We need a toothed wheel that turns a tube by hand lever, in either direction. The volume is 30,000 a year.

Take the tube's axis as datum. The tube has a knurled seat, 34.35 mm over the knurl and 14 mm wide, with two opposite blind radial holes for 6 x 14 mm pins, their floors 13 mm from the axis. The lever's fork round the wheel is 15 mm wide.

A pawl pivots in the fork, 58 mm from the axis. When it drives, its tip reaches in to 27.7 mm from the axis. The middle of its flat driving face is then 31 mm out and 31 degrees round from the line between axis and pivot, and the face itself stands at 43 degrees to that line. The mirror image applies in reverse.

Torque is 147 Nm. The lever may have only 35 degrees to swing, of which 3.3 are lost as play. Expect mud and little grease.

With 31.7 degrees left for a step, twelve teeth would just do. I take fourteen, at 25.7 degrees. An even number also puts two gaps exactly opposite each other, so both pins can enter through gap floors. Those floors are 7 mm wide before their corners are rounded, which keeps the 6 mm holes off the flanks, and at a 55 mm root diameter the 14 mm pins end 0.5 mm below them.

The flanks lean 20 degrees from each gap's centreline, which lays the pawl's face flat on them. They are symmetric, so both directions drive alike. The outside diameter is 66 mm.

The wheel is drop forged in C45 with its teeth, which saves cutting them. The trimming die shaves a square 4 mm band round the middle, and the rest has 5 degrees of draft. Because the pawl bears on that narrow band, the wheel is hardened to 40 HRC.

It is 14 mm wide, to run free in the fork. The bore is 34 mm, a press fit on the knurl, with 0.5 mm chamfers.

The part in FreeCAD (millimetres):

```python
"""Ratchet wheel."""

from math import atan2, cos, radians, sin, sqrt, tan

import FreeCAD as App
import Part
from FreeCAD import Vector

DRAFT = 5  # on the outer walls of handle, wheel and pawl; the handle's recesses and the hooks have 2 more
TRIM_LAND = 4  # the square band that the trimming die shaves round wheel and pawl; the forging dies have draft there too
TEETH, WHEEL_D, WHEEL_W = 14, 66, 14
WHEEL_ROOT_D, GAP_FLOOR, FLANK, TOOTH_R = 55, 7, 20, 1.5
WHEEL_BORE, BORE_CHAMFER = 34, 0.5
WHEEL_PIN_D = 6


def trimmed(outline, width):
    """The upper half of a flat forging: the trimmed land, and drafted walls above it."""
    height = (width - TRIM_LAND) / 2
    land = Part.Face(outline(0, 0)).extrude(Vector(0, 0, TRIM_LAND / 2))
    walls = Part.makeLoft(
        [outline(0, TRIM_LAND / 2), outline(height * tan(radians(DRAFT)), width / 2)], True, True
    )
    return land.fuse(walls)


def arc_points(centre, radius, start, end):
    """Start, middle and end of an arc, with the angles in radians."""
    return [centre + Vector(cos(a), sin(a), 0) * radius for a in (start, (start + end) / 2, end)]


def wheel_outline(inset, z):
    """The toothed outline at height z, moved into the material by inset."""
    root = WHEEL_ROOT_D / 2
    floor = GAP_FLOOR / 2
    flank = radians(FLANK)

    # centres of the roundings at the gap's floor and at the tooth's tip
    floor_centre = Vector(root + TOOTH_R, floor + TOOTH_R * tan(flank) - TOOTH_R / cos(flank), z)
    across = floor * cos(flank) - root * sin(flank) + TOOTH_R
    along = sqrt((WHEEL_D / 2 - TOOTH_R) ** 2 - across**2)
    tip_centre = Vector(
        along * cos(flank) - across * sin(flank),
        along * sin(flank) + across * cos(flank),
        z,
    )

    # one side of the gap on the X axis, from its floor to the tip, then the whole gap
    side = arc_points(floor_centre, TOOTH_R + inset, radians(180), flank + radians(90))
    side += arc_points(
        tip_centre, TOOTH_R - inset, flank - radians(90), atan2(tip_centre.y, tip_centre.x)
    )
    gap = [Vector(p.x, -p.y, p.z) for p in reversed(side)] + side

    # the middle of the next tooth's tip
    half_pitch = radians(180 / TEETH)
    tip_radius = WHEEL_D / 2 - inset
    tip = Vector(tip_radius * cos(half_pitch), tip_radius * sin(half_pitch), z)

    def turned(point, i):
        return App.Rotation(Vector(0, 0, 1), i * 360 / TEETH).multVec(point)

    edges = []
    for i in range(TEETH):
        p = [turned(point, i) for point in gap]
        next_start = turned(gap[0], (i + 1) % TEETH)
        edges += [
            Part.Arc(p[0], p[1], p[2]).toShape(),
            Part.LineSegment(p[2], p[3]).toShape(),
            Part.Arc(p[3], p[4], p[5]).toShape(),
            Part.LineSegment(p[5], p[6]).toShape(),
            Part.Arc(p[6], p[7], p[8]).toShape(),
            Part.LineSegment(p[8], p[9]).toShape(),
            Part.Arc(p[9], p[10], p[11]).toShape(),
            Part.Arc(p[11], turned(tip, i), next_start).toShape(),
        ]
    return Part.Wire(edges)


def make_wheel_blank(width=WHEEL_W):
    upper = trimmed(wheel_outline, width)
    lower = upper.mirror(Vector(0, 0, 0), Vector(0, 0, 1))
    return upper.fuse(lower).removeSplitter()


bore = Part.makeCylinder(WHEEL_BORE / 2, WHEEL_W + 2, Vector(0, 0, -WHEEL_W / 2 - 1))
wheel = make_wheel_blank().cut(bore)
bore_edges = [
    e
    for e in wheel.Edges
    if isinstance(e.Curve, Part.Circle) and abs(e.Curve.Radius - WHEEL_BORE / 2) < 1e-4
]
wheel = wheel.makeChamfer(BORE_CHAMFER, bore_edges)
pin_hole = Part.makeCylinder(WHEEL_PIN_D / 2, WHEEL_D, Vector(-WHEEL_D / 2, 0, 0), Vector(1, 0, 0))

result = wheel.cut(pin_hole)
Part.show(result)
```
